We need an overload slip between a drive rod and a lever, so that a grabbed limb gives way at about 180 N in the rod. The lever is painted or plated steel, 8 mm thick, with a slot 10.3 mm wide, and the joint slides up to 31 mm to either side.

Design the piece that rides in the slot. With the lever's near face as datum, the rod end's ball sits on the near side, its face 1.6 mm off the lever: 9 mm wide, 6 mm bore, on a 10 mm shank. On the far side come a loose brass washer (20 × 10.5 × 2 mm) and a compression spring, 17 mm outside and 2.8 mm wire, which pushes with 355 N when held at 18 mm. An 18 mm washer closes the stack, and an M6 screw runs through everything.

The slip force mustn't depend on how hard the screw is tightened. Two per figure, 80 a year.

The screw has to be tight and the spring has to be exact, so the bush itself takes the clamping. Its far end lies 28 mm from the lever's near face: 8 mm of lever, 2 mm of washer and 18 mm of spring. Once the screw is tight the spring is at its length, at any torque that the brass bears. Tighten to 5 N m at most: that clamps with about 4.2 kN, or 125 MPa on the bush's 9 mm end. The usual 10 N m for M6 would put 250 MPa there, and C360 may yield from about 170 MPa; a crushed bush shortens the spring and raises the slip force.

It is turned from C360 brass, which cuts freely and slides on steel without seizing. A 20 mm flange rubs on the near face and the loose washer on the far one. With friction near 0.25 on two faces, 355 N slips at about 178 N; that needs testing. The flange presses with 3 MPa beside the slot.

The 10 mm barrel has 0.3 mm of play in the slot and fits inside the spring. A 14 mm boss, 0.8 mm high, holds the flange clear of the rod end's shank, which stands 0.5 mm proud of the ball. The bore is 6.2 mm.

CAD program (build123d, mm):

```python
"""Long slip bush."""

from build123d import *

THICK_PLATE = 8
WASHER = 1.6
SLIP_BUSH = 10
SLIP_BORE = 6.2
SLIP_FLANGE = 20
SLIP_WASHER = 2
SLIP_BOSS = 14  # it keeps the flange off the rod end's shank
SLIP_FITTED = 18
LEAD_IN = 0.5


def turned(profile):
    """A profile of radius and height, revolved about z."""
    with BuildPart() as piece:
        with BuildSketch(Plane.XZ):
            Polygon(*profile, align=None)
        revolve(axis=Axis.Z)
    return piece.part


def slip_length(lever):
    return lever + SLIP_WASHER + SLIP_FITTED


lever = THICK_PLATE

bore, barrel, flange, end, c = SLIP_BORE / 2, SLIP_BUSH / 2, SLIP_FLANGE / 2, slip_length(lever), LEAD_IN

result = turned([(bore, -WASHER), (SLIP_BOSS / 2, -WASHER), (SLIP_BOSS / 2, -WASHER / 2), (flange, -WASHER / 2), (flange, 0), (barrel, 0), (barrel, end - c), (barrel - c, end), (bore, end)])
```
